A 55 kg spraying drone lands on two skids, each with a front and a rear leg. Design one skid. Lengths run fore and aft from the tank cap's axis; heights are from the floor.

- The skid stands 200 mm outboard at the floor and leans inward by 8 degrees.
- The leg ends sit in sockets bored 25.6 mm and 30 mm deep: the front at 388 mm forward, 481 mm up; the rear at 209 mm aft, 380 mm up. Seen from the side, the legs slope outward by 24 and 26 degrees.
- An M5 bolt crosses each socket 17 mm from the leg's end.
- M4 brace bolts pass fore and aft, 120 mm down the front leg and 264 mm down the rear.
- A lamp lead enters at the front leg's top and leaves forward, 315 mm down, through an 8 mm grommet hole.
- The lamp's clamp, 44 mm tall, grips the front leg 540 mm forward and 98 mm up, where the leg must be straight and, seen from the side, upright.
- It rests on at least 70 mm by each leg and clears 120 mm clods between.
- Landing: 300 N a leg.
- 2,000 a year.

One continuous tube makes both legs and the runner, with no joint near the ground. It is 6061, 25.4 mm across with a 1.2 mm wall, and the lamp lead runs inside it.

All bends lie in one plane with one 55 mm radius, so the bender needs one tool. That is only 2.2 diameters, tight for hardened tube, so it is bent in the softer T4 temper and then aged to T6.

Between the legs the tube rises in a hump with about 150 mm beneath it. The skid therefore stands on two level runs of nearly 90 mm and does not rock on a clod.

The weakest place is the rear brace bolt, whose holes leave 345 mm³. If the whole 300 N lands at the inner end of the level run, 113 mm ahead of it, the tube sees 98 MPa.

The bolt holes are 6.6 mm, wider than the M5 and M4 bolts need, which leaves room for the scatter of a bent tube. Paint finishes it.

The part in CadQuery (millimetres):

```python
"""Skid, drawn in its own plane, which leans once fitted: y runs aft from the tank cap's axis, and z up the skid from the runner's centre line, 12.7 mm above the floor."""

from math import cos, radians
import cadquery as cq

X = cq.Vector(1, 0, 0)
CLEAR = {3: 3.4, 4: 4.5, 5: 5.5, 6: 6.6, 8: 9.0}
SKID_D, SKID_WALL, SKID_R, SKID_LEAN = 25.4, 1.2, 55, 8
SKID = [(-388, 481), (-540, 140), (-540, 12.7), (-375, 12.7), (-213, 163), (34, 163), (190, 12.7), (390, 12.7), (209, 380)]
SKID_LEAD = 315  # the floodlight's lead leaves the leg
SOCKET_BOLT = 17
BRACE_Z = (378, 150)
LEG_BOLT = 6


def rod(at, way, d, long):
    return cq.Workplane(cq.Plane(origin=at, normal=way)).circle(d / 2).extrude(long)


def skid_corners():
    return [cq.Vector(0, y, (z - SKID_D / 2) / cos(radians(SKID_LEAN))) for y, z in SKID]


def skid_holes():
    return [p + (q - p).normalized() * SOCKET_BOLT for p, q in (skid_corners()[:2], skid_corners()[:-3:-1])]


def skid_port():
    top, knee = skid_corners()[:2]
    down = (knee - top).normalized()
    return top + down * SKID_LEAD - X.cross(down) * (SKID_D / 2), X.cross(down)


def clamp_holes():
    """Place and way of the bolts through the legs, on the skid."""
    corners, found = skid_corners(), []
    for rear, (top, knee) in enumerate((corners[:2], corners[:-3:-1])):
        down = (knee - top).normalized()
        drop = BRACE_Z[rear] - SKID[-1 if rear else 0][1]
        along_leg = drop / (down.z * cos(radians(SKID_LEAN))) + LEG_BOLT
        found.append((top + down * along_leg, X.cross(down)))
    return found


corners = skid_corners()
path = cq.Workplane(obj=cq.Wire.makePolygon(corners).fillet(SKID_R))
skid = (
    cq.Workplane(cq.Plane(origin=corners[0], xDir=X, normal=corners[1] - corners[0]))
    .circle(SKID_D / 2)
    .circle(SKID_D / 2 - SKID_WALL)
    .sweep(path)
)
for at, along in [*((at, X) for at in skid_holes()), *clamp_holes()]:
    skid = skid.cut(rod(at - along * SKID_D, along, CLEAR[6], 2 * SKID_D))
skid = skid.cut(rod(*skid_port(), 8, 6))

result = skid
```
